Please design the foremost bulkhead of a drone fuselage. It ties the two shell halves together and holds the front end of the battery floor.

Datum: x from the centre line, y aft from the nose, z up from the ground.
- The front face is at y 90. There the shell is 199 mm wide outside, from z 157 to 308, a slightly squared oval. The skin is 1.2 mm thick and flares outward going aft, by about 0.43 mm per mm at the sides.
- The floor is 4 mm thick with its underside at z 178. It has two tabs, 24 mm wide, at x ±30.
- Two keels under the floor, 4 mm thick at x ±12, have tabs 10 mm high centred on z 169.
- Two air hoses pass near the centre at z 224.

The batteries put 190 N down on this frame at 3.8 g. It stays dry inside. We need 120 a year.

This is a flat plate with slots, so I cut it by laser from 4 mm plywood. It bonds well and is light.

The shell flares aft, so a square-cut edge touches it only at the front face. I take the outline there, about 1.3 mm under the outside surface, which leaves almost no gap. Behind that the gap opens to nearly 2 mm and is filled with thickened epoxy.

The slots are 0.2 mm larger than the tabs, both ways. If the keel tabs carried all 190 N alone, they would press on 2 x 4 x 4 = 32 mm² with 6 MPa. The floor's wider tabs share that.

The middle does little work, so I open a 130 x 90 mm window at z 240 with 30 mm corners. It lets the hoses through and leaves 13 mm of wood above the floor slots and about 33 mm at each side.

CAD program (OpenSCAD, mm):

```openscad
// Nose frame. A bulkhead, drawn in x and z; the program's Z points forward from the rear face, at y 94. The first meets a steep wall and fits closer.

$fn = 96;

BOND = 0.15;  // glue line
HULL = [  // y, half width, top, bottom, fullness
    [0, 0, 224, 224, 2.0], [50, 78, 285, 171, 2.2], [220, 134, 360, 137, 2.3], [500, 153, 413, 127, 2.3],
    [850, 146, 423, 139, 2.3], [1250, 102, 405, 204, 2.3], [1600, 61, 396, 272, 2.2], [1900, 35, 388, 315, 2.0]];
HULL_WALL = 1.2;
PLY = 4;
TAB = 24;
SLOT_PLAY = 0.2;
FRAME_Y = 90;
WINDOW = [130, 90, 240];  // width, height, z
KEEL_X = 12;
KEEL_TAB = [169, 10];  // z, height
FLOOR = [178, 30];  // z, x of its tabs
RIM_POINTS = 32;
RIM_STEPS = 12;  // facets between two points of the rim

// The second derivatives of the natural cubic spline, from point i on.
function bends(xs, ys, i = 1, gain = 0, last = 0) =
    i == len(xs) - 1 ? [0] :
    let (
        h0 = xs[i] - xs[i - 1],
        h1 = xs[i + 1] - xs[i],
        pivot = 2 * (h0 + h1) - h0 * gain,
        g = h1 / pivot,
        b = (6 * ((ys[i + 1] - ys[i]) / h1 - (ys[i] - ys[i - 1]) / h0) - h0 * last) / pivot,
        rest = bends(xs, ys, i + 1, g, b)
    )
    concat([b - g * rest[0]], rest);

// The natural cubic spline through the points, at x.
function spline(xs, ys, bend, x) =
    let (
        i = min(max(len([for (v = xs) if (v <= x) v]) - 1, 0), len(xs) - 2),
        h = xs[i + 1] - xs[i],
        b = (x - xs[i]) / h,
        a = 1 - b
    )
    a * ys[i] + b * ys[i + 1]
        + ((pow(a, 3) - a) * bend[i] + (pow(b, 3) - b) * bend[i + 1]) * h * h / 6;

HULL_ROOTS = [for (r = HULL) sqrt(r[0])];
HULL_COLUMNS = [for (k = [1:4]) [for (r = HULL) r[k]]];
HULL_BENDS = [for (column = HULL_COLUMNS) concat([0], bends(HULL_ROOTS, column))];

// Half width, height of the middle, half height and fullness at station y.
function hull_size(y) =
    let (v = [for (k = [0:3]) spline(HULL_ROOTS, HULL_COLUMNS[k], HULL_BENDS[k], sqrt(max(y, 0.01)))])
    [v[0], (v[1] + v[2]) / 2, (v[1] - v[2]) / 2, v[3]];

// 1 on the skin, less inside.
function hull_field(p) =
    let (size = hull_size(p.y), n = size[3])
    pow(pow(abs(p.x / size[0]), n) + pow(abs((p.z - size[1]) / size[2]), n), 1 / n);

function hull_normal(p) =
    let (v = [for (e = [[0.01, 0, 0], [0, 0.01, 0], [0, 0, 0.01]]) hull_field(p + e) - hull_field(p - e)])
    v / norm(v);

// x and z of the point at station y that lies depth under the skin; angle runs from the port side over the top.
function hull_point(y, angle, depth, at, rounds = 4) =
    let (
        size = hull_size(at),
        n = size[3],
        c = cos(angle),
        s = sin(angle),
        r = pow(pow(abs(c), n) + pow(abs(s), n), -1 / n),
        skin = [size[0] * r * c, at, size[1] + size[2] * r * s],
        p = skin - hull_normal(skin) * depth
    )
    rounds == 1 ? [p.x, p.z] : hull_point(y, angle, depth, at + y - p.y, rounds - 1);

// The tangents of a smooth curve through p, from point i on; it starts and ends along the tangent start.
function tangents(p, start, last, i = 1, gain = 0) =
    i == len(p) - 1 ? [start] :
    let (
        g = 1 / (4 - gain),
        m = (3 * (p[i + 1] - p[i - 1]) - last) * g,
        rest = tangents(p, start, m, i + 1, g)
    )
    concat([m - g * rest[0]], rest);

// The closed curve through the points, as a point list.
function ring(points) =
    let (
        p = concat(points, [points[0]]),
        start = (-11 * p[0] + 18 * p[1] - 9 * p[2] + 2 * p[3]) / 6,
        m = concat([start], tangents(p, start, start))
    )
    [for (i = [0:len(points) - 1], j = [0:RIM_STEPS - 1])
        let (t = j / RIM_STEPS, u = 1 - t)
        (1 + 2 * t) * u * u * p[i] + t * u * u * m[i]
            + t * t * (3 - 2 * t) * p[i + 1] - t * t * u * m[i + 1]];

SIDES = [1, -1];  // port, starboard
LINER = HULL_WALL + BOND;  // what is bonded into the fuselage lies this far under its outside

rim = [for (i = [0:RIM_POINTS - 1])
    hull_point(FRAME_Y, -90 + 360 * i / RIM_POINTS, LINER - BOND / 2, FRAME_Y)];

module rounded_rectangle(width, height, r) {
    offset(r = r)
        square([width - 2 * r, height - 2 * r], center = true);
}

linear_extrude(height = PLY)
    difference() {
        polygon(ring(rim));

        translate([0, WINDOW[2]])
            rounded_rectangle(WINDOW[0], WINDOW[1], min(0.4 * WINDOW[1], 30));

        for (side = SIDES) {
            translate([side * FLOOR[1], FLOOR[0] + PLY / 2])
                square([TAB + SLOT_PLAY, PLY + SLOT_PLAY], center = true);
            translate([side * KEEL_X, KEEL_TAB[0]])
                square([PLY + SLOT_PLAY, KEEL_TAB[1] + SLOT_PLAY], center = true);
        }
    }
```
